Job: clamp the outer ring of a robot joint's main bearing into its hub, and carry the grease seal. All heights are from the hub's joint face.

- The hub has an external thread M118 × 1 from 9 to 17.5 mm and ends there.
- The bearing's outer ring is 106 mm across, with its upper face at 18 mm.
- The seal is 95 × 101 × 4 mm. It turns with this part and runs on a fixed 95 mm journal above the bearing.
- A clamp turns along with it and ends at 8.5 mm.
- A fixed housing begins at 23.5 mm.
- Up to 130 mm diameter is free.
- The tilting moment on the bearing is 256 N·m.
- It must be tightened from the outside, and undone for service.
- Make 15 a year.

Clamping and sealing meet at the same height, so one ring does both. It is turned from 7075 tube, with thread, clamping face and seal seat on one axis.

The nut fills the space from 9 to 23 mm, 0.5 mm clear of the clamp below and of the fixed housing above. Its inner lip presses on the bearing at 18 mm. The hub ends 0.5 mm lower, so the force goes into the bearing. The lip is 5 mm thick, and its 101 mm bore takes the seal.

The thread is 7 mm long, with a 2 mm relief so that the tool can run out before the lip. The tilting moment pulls like 4 × 256 / 0.106 = 9.7 kN. Over half the thread's height that is about 7.5 MPa in shear.

Two opposite holes in the outside, 4 mm across and 3 mm deep, are for a hook spanner with a 4 mm pin. They are centred at 20 mm, above the relief, where the ring is thickest. The outside is 127 mm across.

To keep the bearing from lifting, the nut must clamp with 9.7 kN. At a friction of 0.15 in thread and face that takes about 175 N·m, or 2.76 kN at the spanner's pin. On a hole 2.5 mm across and 2 mm deep this would be about 550 MPa, and 7075 yields at about 500. On these holes it is 230 MPa.

CAD program (build123d, mm):

```python
"""Large ring nut."""

import math
from types import SimpleNamespace as Sizes
from build123d import *

LARGE_SPAN = 60
EX = Vector(1, 0, 0)
EZ = Vector(0, 0, 1)


def turned(v, about, angle):
    return v.rotate(Axis((0, 0, 0), about), angle)


PITCH = {2.5: 0.45, 3: 0.5, 4: 0.7, 5: 0.8, 6: 1, 8: 1.25}


def holes(kind, d, depth, spots, along=-EZ, bore=None, sink=None):
    """Like holes. kind: drill, tap or ream, with "blind" before it if it ends in the metal; bore: a counterbore's diameter and depth; sink: a countersink's diameter."""
    return [Sizes(kind=kind.split()[-1], blind="blind" in kind, d=d, depth=depth, at=Vector(p), along=Vector(along), bore=bore, sink=sink) for p in spots]


def ring(r, count, z=0, start=0):
    return [turned(EX * r, EZ, start + 360 * k / count) + EZ * z for k in range(count)]


def radial(kind, d, depth, r, count, z, start=0, **head):
    return [h for p in ring(r, count, z, start) for h in holes(kind, d, depth, [p], (EZ * z - p).normalized(), **head)]


def pilot_drill(h):
    """Diameter and depth of the drill that goes first."""
    if h.kind == "tap":
        return round(h.d - PITCH[h.d], 2), h.depth + 2.5 * PITCH[h.d] * h.blind
    return (h.d - 0.1, h.depth + h.blind) if h.kind == "ream" else (h.d, h.depth)


GROOVE_DEPTH = 8
GROOVE_W = 9
V_DEPTH = 2.5
ROLLER_Z = 10
ROLLER_W = 8
CARRIER_Z = 23.5
SPLINE_Z = 35
BELL_Z = 87.5
WINDING_H = 5


def actuator_size(**given):
    s = Sizes(**given)
    s.root, s.spline_top, s.boss_z = s.r - GROOVE_DEPTH, SPLINE_Z + s.spline_w, SPLINE_Z - s.cup_l
    s.rim, s.race, s.nose_thread, s.hub_thread = s.root + V_DEPTH, s.roller + ROLLER_W, s.roller - 0.5, s.roller + 14
    s.stack_z, s.can, s.lead_r = BELL_Z - WINDING_H - 2 - s.stack, s.neck - 0.3, (s.stator + s.air_gap) / 2 - 0.5
    s.washer_z = s.boss_z + s.boss_h
    return s


LARGE = actuator_size(name="Large", r=63.5, span=LARGE_SPAN, neck=45.5, spline=55, spline_w=14, spline_bolts=50, spline_screw=(5, 25), spline_hole=5.3, cup=40.4, cup_l=23.8, boss=26, boss_h=6.8, boss_bore=13,
                      boss_bolts=20, boss_screw=8, roller=45, stator=42.5, air_gap=31.5, rotor=25.5, stack=13, rated=157, peak=437, speed=50)


def ring_nut_section(s):
    lip, top = ROLLER_Z + ROLLER_W, CARRIER_Z - 0.5
    return [(s.hub_thread, GROOVE_W), (s.r, GROOVE_W, 0.5), (s.r, top, 0.5), (s.roller + 5.5, top, 0.4), (s.roller + 5.5, lip), (s.hub_thread + 0.3, lip), (s.hub_thread + 0.3, lip - 2), (s.hub_thread, lip - 2)]


def ring_nut_holes(s):
    return radial("blind drill", 4, 3, s.r, 2, ROLLER_Z + ROLLER_W + 2, 60)  # for a hook spanner with a 4 mm pin


def chamfered(points):
    """A half section (r, z); a third number chamfers that corner."""
    out = []
    for before, p, after in zip(points[-1:] + points, points, points[1:] + points[:1]):
        out += [tuple(p[i] + (q[i] - p[i]) * p[2] / math.dist(p[:2], q[:2]) for i in (0, 1)) for q in (before, after)] if len(p) > 2 else [p]
    return out


def half_section(points):
    with BuildSketch(Plane.XZ) as sketch:
        with BuildLine():
            Polyline(chamfered(points), close=True)
        make_face()
    return sketch.sketch


def drill(*lists):
    """Cuts listed holes into the part being built."""
    cutters = []
    for h in sum(lists, []):
        r, (core, deep) = h.d / 2, pilot_drill(h)
        mouth = [(h.bore[0] / 2, -0.5), (h.bore[0] / 2, h.bore[1]), (r, h.bore[1])] if h.bore else [(h.sink / 2, -0.5), (h.sink / 2, 0), (r, h.sink / 2 - r)] if h.sink else [(r, -0.5)]
        foot = [(r, h.depth), (core / 2, h.depth)] * (core < h.d) + [(core / 2, deep), (0, deep + 0.3 * core)] if h.blind else [(r, h.depth + 0.01), (0, h.depth + 0.01)]
        face = Face(Wire.make_polygon([(x, 0, z) for x, z in [(0, -0.5), *mouth, *foot]]))
        cutters.append(Solid.revolve(face, 360, Axis.Z).moved(Plane(h.at, z_dir=h.along).location))
    add(cutters, mode=Mode.SUBTRACT)


def turned_piece(points, *hole_lists):
    with BuildPart() as piece:
        revolve(half_section(points), Axis.Z)
        if hole_lists:
            drill(*hole_lists)
    return piece.part


s = LARGE

result = turned_piece(ring_nut_section(s), ring_nut_holes(s))
```
